Two syringe barrels lie side by side in a holder, and one bar across them has to hold both down. Datum: the axis of an upright M5 screw midway between them, heights from the deck. The barrels' axes are 31 mm to either side and at right angles to the bar. Barrels are 8 to 30 mm thick, in any pairing, with their crowns at 23.7 to 50.2. Sometimes only one is loaded; the bar's other end then rests in the empty seat or on the floor of a slot in the holder, 86 long, 16.5 wide, at height 20.5. A knob on the screw presses from above with a ball nose of 6 mm radius and up to 350 N. A spring, 9.5 outside, lifts the bar from below, and the user then swings it aside. Wiped with ethanol. 600 needed yearly.

The hard case is a single thin barrel: the bar then lies almost level and bends between the barrel, 31 mm out, and its own far end, 40 mm out. The moment is 350 × 31 × 40 / 71 = 6.1 N m.

The bar is 80 by 13.5 by 3.42 mm. A slot in the middle, 10 by 5.8, lets it rock on the M5 screw, up to about 40°, and seats the ball nose on its edges. That leaves 7.7 mm of width, and a stress of 6100 / (7.7 × 3.42² / 6) = 406 MPa. Ordinary 304 would bend, so I use aged 17-4PH sheet, which yields at about 700.

It is a flat part, laser cut, tumbled so that its edges don't scratch glass, and blackened. Two eyes, 17 by 9, lie over the barrels, which touch the strips on both sides of them. The bar clears the holder's slot by 1.5 mm at each side and 3 at each end, so it can sink in over thin barrels. Corners have a 2.5 mm radius.

The part in CadQuery (millimetres):

```python
"""Clamp bar, drawn level; the origin lies on the screw's axis, at the bar's underside and not at the deck."""

import cadquery as cq

BAR_L, BAR_W, BAR_T, BAR_R, EYE_Y, EYE_L, EYE_W = 80, 13.5, 3.42, 2.5, 28.5, 17, 9
ROCK_L, ROCK_W = 10, 5.8  # in this slot the bar rocks under the knob's ball nose, over one barrel or unequal ones

bar = cq.Workplane("XY").box(BAR_W, BAR_L, BAR_T, centered=(True, True, False)).edges("|Z").fillet(BAR_R)
rock = cq.Workplane("XY").slot2D(ROCK_L, ROCK_W, 90).extrude(BAR_T)
eyes = cq.Workplane("XY").rarray(1, 2 * EYE_Y, 1, 2).slot2D(EYE_L, EYE_W, 90).extrude(BAR_T)

result = bar.cut(rock).cut(eyes)
```
